Main body of a two-jaw power chuck for a lathe, 600 a year. It guides the jaws and the plunger that drives them, at up to 5,000 rpm in coolant. Depths are from the front face, angles from the jaw line.

- Two opposed jaws, 34.96 wide, with ribs 59 wide at depths 20.02 to 34.98. Travel 3.7; rib reactions about 50 kN, 40 apart. An index line on one side of each jaw stands 73 from the axis when open.
- Behind its ribs each jaw has a 26 wide pad to depth 36.5. Its heel reaches 69.2 from the axis at depth 37.5 and 54 at depth 66.
- Plunger 115.96 diameter, front stop at depth 24, travel 16.
- Rear adapter 169.98 diameter, seated at depth 85; three M6 screws on 150 at 15, 135 and 225°.
- Six M12 spindle bolts on 133.4 at 60, 90, 120, 240, 270 and 300°.
- Front cover 81.8 x 7, flush, with a 55.6 sleeve to depth 44; four M5 screws on 71 at 60, 120, 240 and 300°.
- Places for work stops and a lifting eye.

The ribs and the plunger need hard, ground faces, while the many threads should stay tough. I turn the body from 42CrMo4 bar, 210 diameter and 90 long, and induction-harden only the ways and the bore before grinding them.

Both ways are milled in one line from rim to rim, so a T-slot cutter runs straight through. They are 35 wide, with a 15 high undercut of 62 for the ribs. A 28 wide relief, 2.5 deep, clears the pads, and a bay reaching 77 from the axis and 61 deep clears the heels. The 20 thick front lands hold the ribs down.

The 116 bore ends in a relief of 117 x 2, where the grinding wheel runs out. The adapter sits in a 170 recess, 5 deep. Spindle bolt heads sink into seats 13 deep. Four M8 holes on 176 take work stops, and two opposite M10 holes in the rim take the eye and keep the balance.

The model, in FreeCAD:

```python
"""Body."""

import math

import FreeCAD as App
import Part
from FreeCAD import Vector

PITCH = {4: 0.7, 5: 0.8, 6: 1, 8: 1.25, 10: 1.5, 12: 1.75}  # ISO coarse threads
CORE = {4: 3.3, 5: 4.2, 6: 5, 8: 6.8, 10: 8.5, 12: 10.2}
EDGE = 0.5  # small chamfers
ROOT = 0.5  # in the corners of the rib slots, where the shop's square cutters leave fine steps
BODY_D, BODY_L = 210, 90
RIM_CHAMFER, CHAMFER = 2.5, 1
FRONT_BORE_D = 57
BORE_D, BORE_FLOOR = 116, -24  # guides the plunger
BORE_RELIEF_D, BORE_RELIEF_W = 117, 2  # run-out for the wheel
RECESS_D, RECESS_DEPTH = 170, 5  # register of an 8 in power chuck
RECESS_FLOOR = RECESS_DEPTH - BODY_L
RING_GROOVES, RING_GROOVE_DEPTH = (98, 163), 0.5
BOLT_CIRCLE = 133.4
BOLT_ANGLES = (60, 90, 120, 240, 270, 300)
BOLT_HOLE_D, BOLT_SEAT_D, BOLT_SEAT_DEPTH = 13, 20, 13
STOP_M, STOP_CIRCLE, STOP_DEPTH = 8, 176, 15  # for work stops
CROSS_ANGLES = (60, 120, 240, 300)  # work-stop holes and cover screws
EYE_M, EYE_Z, EYE_DEPTH = 10, -44, 18  # for the lifting eye
WAY_W, MOUTH_X = 35, 102
RIB_SLOT_W, RIB_FRONT, RIB_BACK = 62, -20, -35
RELIEF_W, RELIEF_FLOOR = 28, -37.5
SILL_X, SILL_L, SILL_CHAMFER = 106, 18, 3  # the relief's floor is chamfered at the rim
BAY_X, BAY_FLOOR, BAY_R = 77, -61, 10  # room for the heel of each jaw
MARK_X, MARK_L, MARK_DEPTH = 73, 5, 0.3  # stroke marks beside one guideway, read against the jaw's index line
STROKE, WEDGE_ANGLE = 16, 13
SLOPE = math.tan(math.radians(WEDGE_ANGLE))
JAW_STROKE = STROKE * SLOPE
MARK_XS = [MARK_X - part * JAW_STROKE for part in (0, 0.5, 1)]  # open, mid-stroke and shut
COVER_D = 82
COVER_T = 7
COVER_M = 5
COVER_CIRCLE = 71
COVER_TAP = 9.5
ADAPTER_M = 6
ADAPTER_CIRCLE = 150
ADAPTER_ANGLES = (15, 135, 225)  # uneven, so that it goes on one way only
ADAPTER_TAP = 12
DOWN = Vector(0, 0, -1)
UP = Vector(0, 0, 1)
HALVES = (1, -1)


def on_circle(d, angles, z=0):
    return [Vector(d / 2 * math.cos(math.radians(a)), d / 2 * math.sin(math.radians(a)), z) for a in angles]


def polygon(points):
    return Part.Face(Part.makePolygon(points + [points[0]]))


def turned(*outline):
    """Revolves a half section of (radius, z) points about z."""
    return polygon([Vector(x, 0, z) for x, z in outline]).revolve(Vector(0, 0, 0), UP, 360)


def block(length, width, bottom, top):
    """A box centred on the z axis."""
    return Part.makeBox(length, width, top - bottom, Vector(-length / 2, -width / 2, bottom))


def slot_outline(x, z, length, radius):
    """A slot along y, with its end centres length apart."""
    y = length / 2
    a, b = Vector(x + radius, -y, z), Vector(x + radius, y, z)
    c, d = Vector(x - radius, y, z), Vector(x - radius, -y, z)
    return Part.Wire([
        Part.LineSegment(a, b).toShape(),
        Part.Arc(b, Vector(x, y + radius, z), c).toShape(),
        Part.LineSegment(c, d).toShape(),
        Part.Arc(d, Vector(x, -y - radius, z), a).toShape()])


def hole(p, direction, d, depth, mouth=0):
    tools = [Part.makeCylinder(d / 2, depth, p, direction)]
    if mouth:
        tools.append(Part.makeCone(d / 2 + mouth, d / 2, mouth, p, direction))
    return tools


def drill_depth(m, thread):
    return thread + 2 * PITCH[m]


def tapped_hole(p, direction, m, thread, mouth=0):
    return hole(p, direction, m, thread, mouth) + hole(p, direction, CORE[m], drill_depth(m, thread))


def scribed_line(x, y, length):
    """A V groove in the face z = 0, from (x, y) along y."""
    v = MARK_DEPTH
    section = polygon([Vector(x + v, y, 0), Vector(x, y, v), Vector(x - v, y, 0), Vector(x, y, -v)])
    return section.extrude(Vector(0, length, 0))


r, back = BODY_D / 2, -BODY_L
body = turned(
    (FRONT_BORE_D / 2, -COVER_T), (COVER_D / 2, -COVER_T), (COVER_D / 2, 0), (r - RIM_CHAMFER, 0),
    (r, -RIM_CHAMFER), (r, back + RIM_CHAMFER), (r - RIM_CHAMFER, back), (RECESS_D / 2 + EDGE, back),
    (RECESS_D / 2, back + EDGE), (RECESS_D / 2, RECESS_FLOOR), (BORE_D / 2 + EDGE, RECESS_FLOOR),
    (BORE_D / 2, RECESS_FLOOR + EDGE), (BORE_D / 2, BORE_FLOOR), (FRONT_BORE_D / 2, BORE_FLOOR))

cuts = hole(Vector(0, 0, BORE_FLOOR), DOWN, BORE_RELIEF_D, BORE_RELIEF_W)
for d in RING_GROOVES:
    v = RING_GROOVE_DEPTH
    cuts.append(turned((d / 2 - v, 0), (d / 2, -v), (d / 2 + v, 0)))

# both guideways, in line
cuts.append(block(2 * BODY_D, WAY_W, RIB_FRONT, 0))
cuts.append(block(2 * BODY_D, RELIEF_W, RELIEF_FLOOR, 0))
rib_slot = block(2 * BODY_D, RIB_SLOT_W, RIB_BACK, RIB_FRONT)
cuts.append(rib_slot.makeFillet(ROOT, [e for e in rib_slot.Edges if e.BoundBox.XLength > 1]))

# their mouths are chamfered at the rim
for side in HALVES:
    x = side * (MOUTH_X + WAY_W / 2)
    mouth = polygon([Vector(x + WAY_W, 0, 0), Vector(x, WAY_W, 0), Vector(x - WAY_W, 0, 0), Vector(x, -WAY_W, 0)])
    cuts.append(mouth.extrude(Vector(0, 0, RIB_FRONT)))

sill_r = SILL_CHAMFER + RIB_BACK - RELIEF_FLOOR
sill_depth = sill_r - EDGE
for side in HALVES:
    cuts.append(Part.makeLoft([
        slot_outline(side * SILL_X, RIB_BACK, SILL_L, sill_r),
        slot_outline(side * SILL_X, RIB_BACK - sill_depth, SILL_L, sill_r - sill_depth)], True, True))

bay = block(2 * BAY_X, RELIEF_W, BAY_FLOOR, 0)
cuts.append(bay.makeFillet(BAY_R, [e for e in bay.Edges if e.BoundBox.ZLength > 1]))

for x in MARK_XS:
    cuts.append(scribed_line(x, -WAY_W / 2 - MARK_L, 2 * MARK_L))

for p in on_circle(BOLT_CIRCLE, BOLT_ANGLES):
    cuts += hole(p, DOWN, BOLT_HOLE_D, BODY_L)
    cuts += hole(p, DOWN, BOLT_SEAT_D, BOLT_SEAT_DEPTH, EDGE)
for p in on_circle(STOP_CIRCLE, CROSS_ANGLES):
    cuts += tapped_hole(p, DOWN, STOP_M, STOP_DEPTH, EDGE)
for p in on_circle(COVER_CIRCLE, CROSS_ANGLES, -COVER_T):
    cuts += tapped_hole(p, DOWN, COVER_M, COVER_TAP)
for p in on_circle(ADAPTER_CIRCLE, ADAPTER_ANGLES, RECESS_FLOOR):
    cuts += tapped_hole(p, UP, ADAPTER_M, ADAPTER_TAP)
for side in HALVES:
    cuts += tapped_hole(Vector(0, side * r, EYE_Z), Vector(0, -side, 0), EYE_M, EYE_DEPTH, CHAMFER)

for tool in cuts:
    body = body.cut(tool)

result = body.removeSplitter()
Part.show(result)
```
